A two-stage vacuum pump needs a gas line from the outlet of its first head to the inlet of its second. Design the tube. Its two sockets face each other on one axis. Taking the floor of the first as datum, the floor of the second is 187 mm away. Each socket is 8 mm deep, 10.06 mm across at the floor and 10.2 mm at the mouth, with an 8 mm gas passage behind it. Outside each mouth a union nut closes a ferrule of 10 mm bore on the tube.

The gas is solvent vapour, water and some HCl, at up to 2.2 m³/h. Allow for full vacuum inside and 1 bar outside. The room is at 10 to 40 °C, and the heads may reach 60 °C. For service, a head must draw straight off along the tube once its nut is undone. One per pump, 1,500 a year.

The sockets lie on one axis, so a straight length of extruded tube, sawn square, does the job without tooling. PTFE withstands the solvents and HCl, and 60 °C is well within its range.

The outside is 10 mm, which suits the ferrules and leaves 0.03 mm a side at the socket floors. At 187 mm long, the tube would fill the whole space between the floors, with no room for the saw's tolerance or for growth. PTFE grows by about 0.00013 of its length per °C, so from 20 to 60 °C the tube gains 187 mm × 0.00013 × 40 = 1 mm. So it is cut to 185.5 ± 0.5 mm. The longest, at 186 mm, then just fits when warm, and there is still about 7 mm of support at each end.

The 8 mm bore matches the passages behind the sockets, so there is no step to hold liquid, only a gap of about 0.75 mm at each end of the tube. At 2.2 m³/h through 50 mm² the gas moves at about 12 m/s. That leaves a 1 mm wall. Under full vacuum its hoop stress is 0.1 MPa × 5 mm / 1 mm = 0.5 MPa, which is low even for warm PTFE. Outside pressure would sooner buckle the wall. With a modulus of 200 MPa when warm, a Poisson's ratio of 0.46 and a mean radius of 4.5 mm, that takes 200 MPa / (4 × (1 − 0.46²)) × (1 / 4.5)³ = 0.7 MPa, seven times the load.

The ends are plain. A flare or barb would stop the head from sliding off.

CAD program (build123d, mm):

```python
"""Link tube."""

from build123d import *

CASE_L = 172
END = CASE_L / 2
PORT_Z = 22
TUBE_D = 10
TUBE_BORE = 8
SOCKET_Z = 3
ELBOW_ARM = 11.5
LINE_X = END + PORT_Z
END_GAP = 0.75  # at each socket floor: room for the saw's 0.5 mm and for 1 mm of growth when warm


def round_corners(section, outline):
    for r, z, radius in (corner for corner in outline if len(corner) == 3):
        fillet(section.vertices().sort_by_distance((r, z))[0], radius)


def turned(*outline):
    """A solid of revolution about z from (radius, height) corners; a third number rounds the corner."""
    with BuildPart() as solid:
        with BuildSketch(Plane.XZ) as section:
            Polygon(*[corner[:2] for corner in outline], align=None)
            round_corners(section, outline)
        revolve(axis=Axis.Z)
    return solid.part


LINK_L = 2 * (LINE_X - ELBOW_ARM - SOCKET_Z - END_GAP)  # cut to within 0.5 mm
bore = TUBE_BORE
outside = TUBE_D
height = END_GAP + LINK_L  # counts from the first socket's floor

result = turned((bore / 2, END_GAP), (outside / 2, END_GAP), (outside / 2, height), (bore / 2, height))
```
